This wall closes each end of a platform carrier's frame and parts a dusty wheel bay from the electrical cabinet; it fits between side walls 2,090 mm apart, from a floor at 80 mm to deck ledges at 778 mm, and the frame's centre beams butt against its bay side. Measured from the centre line and the hall floor, it passes trunk cables through round 100 mm entries at (0, 360) and (0, 495) and wheel cables through 112 × 36 entries at (±600, 660), and holds a sounder with a 22 mm barrel at (−900, 250). A cooler at (900, 370) hangs on the bay side, with M6 threads on 170 × 350 and air ports of 120 mm, 90 above and below its middle, while a 50 kg equipment panel hangs on the cabinet side by M8 screws on 1,460 × 420 about (0, 370) and two more at (±180, 300); 40 are needed a year.

One flat plate of 8 mm S355, 2,090 × 698, does the whole job. It is laser-cut, so the many openings cost little and lie true to each other, and it is painted after welding.

The thickness comes from the equipment panel. Its six M8 screws go into threads in the plate itself, 8 mm deep or one diameter, so nobody has to hold nuts in the wheel bay. The cooler brings its own threads and gets 6.6 mm clearance holes.

The two air holes are 130 mm, which clears the cooler's ports by 5 mm all round, and leave 50 mm of plate between them. The oblong cable entries have 8 mm corner radii. The sounder's hole is 22.3 mm.

The plate isn't notched for the beams. They end against it, which keeps the cabinet side closed against dust and oil mist.

CAD program (build123d, mm):

```python
"""End bulkhead."""

from build123d import *

WIDTH = 2130
DECK_Z = 825
BELLY_Z = 75
WALL_T = 20
SIDE_Y = WIDTH / 2
INNER_Y = SIDE_Y - WALL_T
BAR_H = 20
STRIP_T = 15
LEDGE_T = 12
LEDGE_Z = DECK_Z - STRIP_T - BAR_H
FLOOR_T, BULKHEAD_T = 5, 8
BEAM_W = 120
BEAM_H = 200
GROMMET_D, POWER_Z, SIGNAL_Z, DROP_Z, MODULE_ENTRY = 100, 360, 495, 660, (112, 36)
FLOOR_Z = BELLY_Z + FLOOR_T
WEB_Z = LEDGE_Z - LEDGE_T
PANEL_HOLE = 22.3
V_TYRE = 460
MODULE_Y = SIDE_Y - 5 - V_TYRE
BACKPLATE_W = 1500
BACKPLATE_H = 460
BACKPLATE_Z = 370
COOLER, COOLER_AT, COOLER_DUCT = (200, 380, 120), (900, 370), 130
SOUNDER_AT = (-900, 250)
BASE = (Align.CENTER, Align.CENTER, Align.MIN)
MIDDLE = [(0, 0)]
CLEAR = {3: 3.4, 4: 4.5, 5: 5.5, 6: 6.6, 8: 9, 10: 11, 12: 13.5, 16: 17.5, 20: 22}


def corners(dx, dy, about=(0, 0)):
    return [(about[0] + x, about[1] + y) for x in (-dx, dx) for y in (-dy, dy)]


def oblong(w, h, r=0.0, at=(0, 0)):
    with BuildSketch() as sketch:
        with Locations(at):
            RectangleRounded(w, h, r) if r else Rectangle(w, h)
    return sketch.sketch


def raise_(sketch, z0, z1, mode=Mode.ADD):
    extrude(Pos(0, 0, z0) * sketch, z1 - z0, dir=(0, 0, 1), mode=mode)


def cut(sketch, z0, z1):
    raise_(sketch, z0, z1, Mode.SUBTRACT)


def boss(d, z0, z1, at=MIDDLE, on=Plane.XY, mode=Mode.ADD):
    with Locations(*[on.location * Pos(x, y, min(z0, z1)) for x, y in at]):
        Cylinder(d / 2, abs(z1 - z0), align=BASE, mode=mode)


def hole(d, z0, z1, at=MIDDLE, on=Plane.XY):
    boss(d, z0, z1, at, on, Mode.SUBTRACT)


TRUNK_HOLES = [(0, POWER_Z), (0, SIGNAL_Z)]
DROP_HOLES = [(-MODULE_Y, DROP_Z), (MODULE_Y, DROP_Z)]


def bulkhead(notched):
    """Adds the plate, drawn across the body with y as the height above the floor."""
    raise_(oblong(2 * INNER_Y, WEB_Z - FLOOR_Z, at=(0, (WEB_Z + FLOOR_Z) / 2)), 0, BULKHEAD_T)
    hole(GROMMET_D, 0, BULKHEAD_T, TRUNK_HOLES)
    for z in (FLOOR_Z, WEB_Z) if notched else ():
        cut(oblong(BEAM_W + 0.6, 2 * BEAM_H, 4, (0, z)), 0, BULKHEAD_T)


BACKPLATE_SCREWS = corners(BACKPLATE_W / 2 - 20, BACKPLATE_H / 2 - 20, (0, BACKPLATE_Z)) + [(x, 300) for x in (-180, 180)]
COOLER_HOLES = corners(COOLER[0] / 2 - 15, COOLER[1] / 2 - 15)
COOLER_SCREWS = [(COOLER_AT[0] + x, COOLER_AT[1] + y) for x, y in COOLER_HOLES]
COOLER_DUCTS = [(COOLER_AT[0], COOLER_AT[1] + y) for y in (-90, 90)]

with BuildPart() as part:
    bulkhead(False)
    for d, at in ((COOLER_DUCT, COOLER_DUCTS), (CLEAR[6], COOLER_SCREWS), (8, BACKPLATE_SCREWS), (PANEL_HOLE, [SOUNDER_AT])):
        hole(d, 0, BULKHEAD_T, at)
    for at in DROP_HOLES:
        cut(oblong(*MODULE_ENTRY, 8, at), 0, BULKHEAD_T)

result = part.part
```
